I need a propeller blade for a 250 g class quadcopter. It belongs to the rotors that turn clockwise seen from above: two blades on each of two rotors, so 400,000 a year.

The blade swings freely on a 3 mm upright post, 7.5 mm from the rotor's axis, in a gap of 2.6 mm between two hub plates, 7 mm wide and rounded about the posts. A block between the posts ends 3.2 mm from the rotor's axis. In flight the blade stands straight out; in a crash, or when the craft is packed, it swings aside by at least 90° either way.

One rotor lifts 0.61 N at 6,000 rpm and 0.95 N at 7,500 rpm. Little power is available, so use the diameter: the next rotor's shaft is 174 mm away, and the circles may not overlap. At the blade's height the body comes within 82 mm of the rear rotor's shaft, and the blade must clear it. Expect damp air, grass and knocks against walls.

Hover power falls as the diameter grows, so the tip goes out to 76.5 mm from the rotor's axis, which leaves 21 mm between neighbouring circles and 5 mm beside the body.

The widest chord, about 18 mm, lies 26 mm out, and the blade narrows to 6.7 mm at the tip. Its pitch eases from about 14° there to 10° at the tip, where the air meets it faster. It is 1.2 mm thick at the widest part and 0.8 mm at the tip, with 0.6 mm edges that fill in the mould and don't cut fingers that handle a still blade. At 7,500 rpm the tip runs at 60 m/s and can cut skin, so hands stay away until the rotors stand still.

The eye is 6.8 mm across and 2.4 mm thick, 0.2 mm less than the gap. Nylon survives knocks but swells in damp air, so the bore is 3.4 mm on the 3 mm post. Within 5 mm of the pivot the blade is no thicker than its eye, so it can swing between the plates.

At 7,500 rpm the 1 g blade pulls 22 N. Over the 8.2 mm² beside the bore that is about 3 MPa, and bending from half the lift adds some 7 MPa.

CAD program (CadQuery, mm):

```python
"""Blade CW."""

import math
import cadquery as cq

PIVOT = 7.5
EYE_R = 3.4
EYE_T = 2.4
ROOT_R = 5
EYE_BORE = 3.4  # loose on its post, also when the nylon has swollen with damp
BLADE = [(9.4, 2.6, 0, -2.6, 0, 2.2, 2.1, 0), (12, 3.6, 0.1, -4.2, -0.2, 2.0, 1.6, 0), (15, 5.4, 0.6, -8.0, -1.7, 1.6, 0.8, 0.3),
         (20, 7.6, 1.3, -9.4, -2.8, 1.3, 0.6, 0.7), (26, 8.4, 1.6, -9.2, -2.7, 1.2, 0.6, 0.8), (40, 7.3, 1.7, -7.9, -1.8, 1.1, 0.6, 0.7),
         (55, 5.8, 1.8, -6.2, -0.7, 1.0, 0.6, 0.5), (71, 4.4, 1.8, -4.6, 0.1, 0.9, 0.6, 0.3), (76.5, 3.2, 1.7, -3.4, 0.5, 0.8, 0.6, 0.2)]
SIDES = (1, -1)


def tan(angle):
    return math.tan(math.radians(angle))


def post(x, y, root, tip, d, draft):
    """A boss or core pin along z, d across at its tip and wider toward its root."""
    length = abs(tip - root)
    return cq.Solid.makeCone(d / 2 + length * tan(draft), d / 2, length, cq.Vector(x, y, root), cq.Vector(0, 0, tip - root))


def row_at(rows, at):
    """The row at any station, on curves that pass through the given rows and never overshoot them."""
    rates = [[(v - u) / (b[0] - a[0]) for u, v in zip(a, b)] for a, b in zip(rows, rows[1:])]
    slopes = [rates[0], *([2 * p * q / (p + q) if p * q > 0 else 0 for p, q in zip(a, b)] for a, b in zip(rates, rates[1:])), rates[-1]]
    k = min(max(sum(r[0] <= at for r in rows) - 1, 0), len(rows) - 2)
    h = rows[k + 1][0] - rows[k][0]
    t = (at - rows[k][0]) / h
    return [(1 + 2 * t) * (1 - t) ** 2 * a + t * (1 - t) ** 2 * h * p + t * t * (3 - 2 * t) * b + t * t * (t - 1) * h * q
            for a, b, p, q in zip(rows[k], rows[k + 1], slopes[k], slopes[k + 1])]


def stations(rows, count):
    first, last = rows[0][0], rows[-1][0]
    return [first + (last - first) * k / (count - 1) for k in range(count)]


def blade_rows():
    return [row_at(BLADE, r) for r in stations(BLADE, 28)]


def blade_section(r, lead_y, lead_z, trail_y, trail_z, thick, land, camber):
    y, z = (lead_y + trail_y) / 2, (lead_z + trail_z) / 2 + camber
    top, bottom = ([cq.Vector(r - PIVOT, lead_y, lead_z + s * land / 2), cq.Vector(r - PIVOT, y, z + s * thick / 2),
                    cq.Vector(r - PIVOT, trail_y, trail_z + s * land / 2)] for s in SIDES)
    return cq.Wire.assembleEdges([
        cq.Edge.makeSpline(top, parameters=[0, 1, 2]),
        cq.Edge.makeLine(top[2], bottom[2]),
        cq.Edge.makeSpline(bottom[::-1], parameters=[0, 1, 2]),
        cq.Edge.makeLine(bottom[0], top[0]),
    ])


def make_blade_ccw():
    """About its pivot; the leading edge is at +y."""
    blade = cq.Workplane(obj=cq.Solid.makeLoft([blade_section(*row) for row in blade_rows()]))
    for s in SIDES:
        blade = blade.cut(cq.Workplane(obj=post(0, 0, s * EYE_T, s * (EYE_T / 2 - 0.05), 2 * ROOT_R, 45)))
    eye = cq.Workplane("XY").circle(EYE_R).extrude(EYE_T / 2, both=True)
    bore = cq.Workplane("XY").circle(EYE_BORE / 2).extrude(EYE_T / 2, both=True)
    return blade.union(eye).cut(bore)


result = make_blade_ccw().mirror("XZ")
```
